Robot joints with a hollow middle need a lining that turns with the output and keeps the wires off the fast motor shaft. Heights in mm from the part's foot.

- Foot: held in a 20 bore of the aluminium output hub, 9.5 deep.
- Motor shaft: bore 21, from height 74 to 140, turning at up to 2,400 rpm round the part.
- Ball bearing, 20 × 27 × 4, at height 141 to 145.
- Magnetic encoder ring, bore 19, 3 wide, starting at 145.6; it reads the output angle, so it must sit square and at a fixed height.
- The part is inserted foot last, through the shaft; bearing and ring then follow over its other end.
- Inside: a loose bundle about 5 across that twists by a full turn either way.
- No load but bearing friction.
- 240 a year.

Only half a millimetre separates this tube from a shaft at 2,400 rpm, so it must run straight and be held at both ends. It is turned from stainless 304, 148.6 mm long, with a 16.2 mm bore. The wall is 1.9 mm along most of its length, and the bundle has ample room to twist.

The outside steps down toward the tail, because the tail goes in first. The foot measures 20.04 mm, a press fit in the hub. The long middle is 20.01 mm and takes the bearing with a light press. The last 3 mm are 18.98 mm, where the encoder ring slides on and stops against the shoulder. That shoulder fixes its height at every assembly.

Stainless 304 is practically non-magnetic, so it doesn't disturb the encoder's field as plain steel would. It also needs no coating, which would spoil the fits.

CAD program (CadQuery, mm):

```python
"""Cable tube 32."""

import cadquery as cq

JOINT_GAP = 0.5
END_WALL = 9
SEAT_STEP = 1
RING_FIT = 0.02
RING_T = 3
TUBE_PRESS = 0.04
OUTPUT_RING_Z = 5.1
EDGE = 8  # from a socket's mouth to its radial screws

# What sits behind a motor: bearing, brake, encoders and board
tube_d = 20
tube_bore = 16.2
standoff_h = 20
output_ring_bore = tube_d - SEAT_STEP

# One size of joint cartridge. Heights count from the reducer's seat toward the cap
flange_t = 11  # reducer
screw = 5
output_h = 25
input_h = 39.5
stack = 26  # motor
overhang = 1.5  # of the rotor at each end
winding = 6

# From the reducer's seat out to the housing's end: flange, screw heads and seal.
lip = flange_t + screw + 4.5
spigot = 2 * EDGE
hub_end = -lip - JOINT_GAP - spigot
stack_top = input_h + 2 + overhang + stack
bearing_z = stack_top + winding + 2
brake_z = bearing_z + END_WALL
reader_z = brake_z + standoff_h
tube_z = hub_end + 2.5
tube_l = reader_z + OUTPUT_RING_Z + RING_T - tube_z

# Pressed into the hub at its foot; at its tail a k5 seat for the bearing, and the output ring's seat.
inner = tube_bore / 2
hub = (tube_d + TUBE_PRESS) / 2
bearing = (tube_d + 0.01) / 2
magnet = (output_ring_bore - RING_FIT) / 2
hub_top = -output_h - tube_z

# A half section (radius, z), revolved.
result = (
    cq.Workplane("XZ")
    .polyline([
        (inner, 0),
        (hub - 0.5, 0),
        (hub, 0.5),
        (hub, hub_top),
        (bearing, hub_top + 2),
        (bearing, tube_l - RING_T),
        (magnet, tube_l - RING_T),
        (magnet, tube_l - 0.3),
        (magnet - 0.3, tube_l),
        (inner, tube_l),
    ])
    .close()
    .revolve(360, (0, 0, 0), (0, 1, 0))
)
```
